We need 500,000 undersides a year for a 7 N camera drone that lands on its tail end, at up to 10 N on each of two 6 mm rubber pads, 2 mm thick, at (±15, 60). Measured from the hull's centre, y toward the tail and z from the ground, it meets the frame at z = 27 on an outline 66 mm wide from y = -28.5 to 79; 2 mm tapping screws enter the structure above at (±28.2, -8) and (±28.2, 46) from z = 35, and at (±13, 72.5) and (±39.5, 72.6) from z = 27. It also forms the lower half of two 8 mm hinge bearings, 8 mm long, which run inward and 29 degrees rearward from their outer faces at (±39.2, 63.8, 27), with 60 N prying each open and a spring washer round its pivot pressing outward on its inner end with 90 N; a warm circuit board above needs air, three 5.6 mm sensor eyes look down at x = -8, 0 and 8, y = 22, a push switch at (0, 41) has its tip just above z = 23.3, and a USB-C socket sits at the tail, within z = 25.2 to 28.8.

One PC-ABS moulding, parted at the seam, can hold all of this. The shell has 1.2 mm walls and is 13 mm deep, with drafted feet reaching down to the pads.

Hollow towers take the six screws away from the bearings, so their heads sit deep inside. Each bearing half has an 8.2 mm bore, an inner wall and webs to the outer skin. Its screw passes through a 9 mm wide boss right beside the bore, where the 60 N tries to open the joint.

The switch needs no separate button. A U-shaped slot frees a tongue 9 mm wide, with a pin 18 mm from its root. At 1.2 mm thick it bends about 0.5 mm under 0.8 N, plus the switch's own force. Slots 2 mm wide let air to the board, and three 6.2 mm holes clear the sensor's eyes.

CAD program (CadQuery, mm):

```python
"""Belly cover."""

import math
import cadquery as cq

SIDES = (1, -1)  # the nose points to -y, so +x is the aircraft's left
WALL = 1.2
DRAFT = 0.6
PLAY = 0.2
FAR = 400
SCREW_HOLE = 2.4
BELLY_Z = 14
SPLIT_Z = 27
FLOOR_Z = 35
HULL_TAIL = 79
HULL_CORNER = 4
HULL_LOW = 33
BAY_BACK = -28.5
BELLY_ROWS = [(0, 0, 0), (5, 0.8, 18), (10, 3.6, 45), (13, 9, 90)]  # depth, inset, slope of the normal
CHIN_RAKE = 2
PILLAR_X, PILLAR_W = 28.2, 6.4
BELLY_SCREWS = [(s * PILLAR_X, y) for y in (-8, 46) for s in SIDES]
TAIL_SCREWS = [(s * 13, 72.5) for s in SIDES]
FEET = [(s * 15, 60) for s in SIDES]
PAD_T = 2
BUTTON_AT, BUTTON_TAB = (0, 41), 20
BUTTON_ROOT = BUTTON_AT[1] + BUTTON_TAB - 2
DOWN_SENSOR_Y, DOWN_EYES = 22, (-8, 0, 8)
BOARD_T = 1.2
POWER_Z = 29.8
USB_W, USB_H = 9.4, 3.6  # round a USB Type-C receptacle
REAR_SEAT = cq.Vector(39.2, 63.8, SPLIT_Z)
REAR_SKEW = -29  # the rear hinge points outward and forward, so half a turn lays the arm along the hull
REAR_HINGE = cq.Location(REAR_SEAT, cq.Vector(0, 0, 1), REAR_SKEW)  # x runs out along the hinge from its seat
PIVOT_D = 8
BEARING_L = 8
RIB_T, WEB_Y, RAMP_HALF, RAMP_DEPTH, RAMP_H = 1.6, 4.9, 6.2, 1.2, 3  # the rear bearing's inner wall
HINGE_SCREW_AT, HINGE_BOSS_W = cq.Vector(-BEARING_L / 2, 7.8, 0), 9  # from the rear hinge's seat, along and behind its axis
HINGE_SCREW = (REAR_HINGE * cq.Location(HINGE_SCREW_AT)).toTuple()[0]
HINGE_SCREWS = [(s * HINGE_SCREW[0], HINGE_SCREW[1], SPLIT_Z) for s in SIDES]
GATE_RELIEF = 0.6  # room for a gate's vestige


def block(x0=-FAR, x1=FAR, y0=-FAR, y1=FAR, z0=-FAR, z1=FAR):
    return cq.Workplane().box(x1 - x0, y1 - y0, z1 - z0, centered=False).translate((x0, y0, z0))


def peg(at, d, length, draft=DRAFT):
    """A boss or core pin, d across at its root; a negative length hangs down."""
    tip = d / 2 - abs(length) * math.tan(math.radians(draft))
    way = cq.Vector(0, 0, math.copysign(1, length))
    return cq.Workplane(obj=cq.Solid.makeCone(d / 2, tip, abs(length), cq.Vector(*at), way))


def pad(at, length, width, height, draft=DRAFT):
    """A drafted rib or pad, of that size at its root; a negative height hangs down."""
    less = 2 * abs(height) * math.tan(math.radians(draft))
    return (
        cq.Workplane(origin=at)
        .rect(length, width)
        .workplane(offset=height)
        .rect(length - less, width - less)
        .loft(ruled=True)
    )


def rounded(at, length, width, corner):
    """The outline of a rounded rectangle."""
    sketch = cq.Sketch().rect(length, width).vertices().fillet(corner).reset()
    return sketch.faces().val().outerWire().moved(cq.Location(cq.Vector(*at)))


def both(shape):
    return shape.mirror("YZ", union=True)


def on_hinge(shape):
    return cq.Workplane(obj=shape.val().moved(REAR_HINGE))


def hull(rows):
    """A body through rounded rectangles (z, half width, front, back, corner)."""
    sections = [
        rounded((0, (front + back) / 2, z), 2 * half, back - front, corner)
        for z, half, front, back, corner in rows
    ]
    return cq.Workplane(obj=cq.Solid.makeLoft(sections))


def stub(inset=0.0):
    """The fairing that carries a rear hinge; frame and belly cover each have one half."""
    part = (
        cq.Workplane(cq.Plane((24, REAR_SEAT.y + 1, SPLIT_Z), (0, 0, 1), (1, 0, 0)))
        .ellipse(11.6 - inset, 12.8 - inset)
        .workplane(offset=23)
        .ellipse(9 - inset, 11.2 - inset)
        .loft()
    )
    for side in SIDES:
        tilt = cq.Location(cq.Vector(0, 0, 0), cq.Vector(0, 1, 0), side * DRAFT)
        part = part.cut(cq.Workplane(obj=block(x0=-1.7 * inset).val().moved(REAR_HINGE * tilt)))
    return part


def bearing_rib(height):
    """The inner wall of a rear hinge's bearing. Webs carry the spring's push to the outer wall; a ramp squeezes the spring as the pivot is laid in."""
    rib = pad((RIB_T / 2 - BEARING_L, 3, 0), RIB_T, 19.5, height, -DRAFT)
    for y in (-WEB_Y, 0):
        rib = rib.union(pad((-BEARING_L / 2, y, 0), BEARING_L - RIB_T, WALL, height, -DRAFT))
    # boss for the screw that holds the bearing shut
    boss_y = WEB_Y + (HINGE_BOSS_W - WALL) / 2
    rib = rib.union(pad((-BEARING_L / 2, boss_y, 0), BEARING_L - RIB_T, HINGE_BOSS_W, height, -DRAFT))
    ramp = (
        cq.Workplane("XZ", origin=(0, RAMP_HALF, 0))
        .polyline([
            (-BEARING_L - PLAY, 0),
            (RAMP_DEPTH - BEARING_L, 0),
            (-BEARING_L - PLAY, math.copysign(RAMP_H, height)),
        ])
        .close()
        .extrude(3 * RAMP_HALF)
    )
    return on_hinge(rib.cut(ramp))


def rear_bore():
    return on_hinge(cq.Workplane("YZ", origin=(1, 0, 0)).circle((PIVOT_D + PLAY) / 2).extrude(-BEARING_L - 2))


def usb_opening():
    top = POWER_Z - BOARD_T + PLAY
    return block(-USB_W / 2, USB_W / 2, HULL_TAIL - 3, HULL_TAIL + 1, top - USB_H, top)


def belly(inset=0.0):
    rows = []
    for depth, step, a in [(-1 - inset, 0, 0), *BELLY_ROWS[1:]]:
        side = inset * math.cos(math.radians(a))
        rows.append((
            SPLIT_Z - depth + inset * math.sin(math.radians(a)),
            HULL_LOW - step - side,
            BAY_BACK + CHIN_RAKE * step + side,
            HULL_TAIL - step / 3 - side,
            HULL_CORNER + step / 2 - side,
        ))
    return hull(rows)


WELLS = [(x, y, FLOOR_Z) for x, y in BELLY_SCREWS] + [(x, y, SPLIT_Z) for x, y in TAIL_SCREWS]


def well(at, less=0.0):
    """The hollow tower that a belly screw sits in."""
    x, y, z = at
    return peg((x, y, z - less * WALL), PILLAR_W - 2 * less, BELLY_Z - z - 1, -DRAFT)


def foot(at, inset=0.0):
    x, y = at
    z, height = PAD_T + inset, BELLY_Z - PAD_T + 0.5
    length, width, corner = 8 - 2 * inset, 10 - 2 * inset, 3.8 - inset
    grow = height * math.tan(math.radians(7))
    sections = [
        rounded((x, y, z), length, width, corner),
        rounded((x, y, z + height), length + 2 * grow, width + 2 * grow, corner + grow),
    ]
    return cq.Workplane(obj=cq.Solid.makeLoft(sections, True))


def make_belly_cover():
    bx, by = BUTTON_AT

    room = belly(WALL).union(both(stub(WALL))).cut(both(bearing_rib(BELLY_Z - SPLIT_Z)))
    for at in WELLS:
        room = room.cut(well(at))

    cover = belly().union(both(stub()))
    for at in FEET:
        cover = cover.union(foot(at))
    cover = cover.cut(block(z0=SPLIT_Z)).cut(room)
    for at in WELLS:
        if at[2] > SPLIT_Z:
            cover = cover.union(well(at).intersect(block(z0=SPLIT_Z)))
    for at in FEET:
        cover = cover.cut(foot(at, WALL))
    for at in WELLS + HINGE_SCREWS:
        cover = cover.cut(well(at, 1))
        cover = cover.cut(cq.Workplane(origin=at).circle(SCREW_HOLE / 2).extrude(-WALL))
    cover = (
        cover.cut(both(rear_bore()))
        .cut(usb_opening())
        .cut(block(-4, 4, y1=BAY_BACK + 2, z0=SPLIT_Z - GATE_RELIEF))
    )

    # the power button is a springy tab
    tab = cq.Workplane(origin=(bx, by + BUTTON_TAB / 2 - 1, BELLY_Z))
    gap = tab.rect(11, BUTTON_TAB + 8).extrude(WALL).edges("|Z").fillet(2)
    tongue = tab.rect(9, BUTTON_TAB + 6).extrude(WALL).edges("|Z").fillet(1)
    root = cq.Workplane(origin=(bx, BUTTON_ROOT + 5, BELLY_Z)).rect(12, 10).extrude(WALL)
    cover = cover.cut(gap.cut(tongue).cut(root))

    openings = (
        cq.Workplane(origin=(0, 0, BELLY_Z))
        .pushPoints([(x, DOWN_SENSOR_Y) for x in DOWN_EYES])
        .circle(3.1)
        .pushPoints([(4.5 * i, 3) for i in range(-4, 5)])
        .slot2D(18, 2, 90)
        .pushPoints([(s * 14 + 4.5 * i, 40) for s in SIDES for i in (-1, 0, 1)])
        .slot2D(16, 2, 90)
        .extrude(WALL)
    )
    cover = cover.cut(openings)
    return cover.union(peg((bx, by, BELLY_Z + WALL), 2.4, POWER_Z - BOARD_T - 5.3 - BELLY_Z - WALL))


result = make_belly_cover()
```
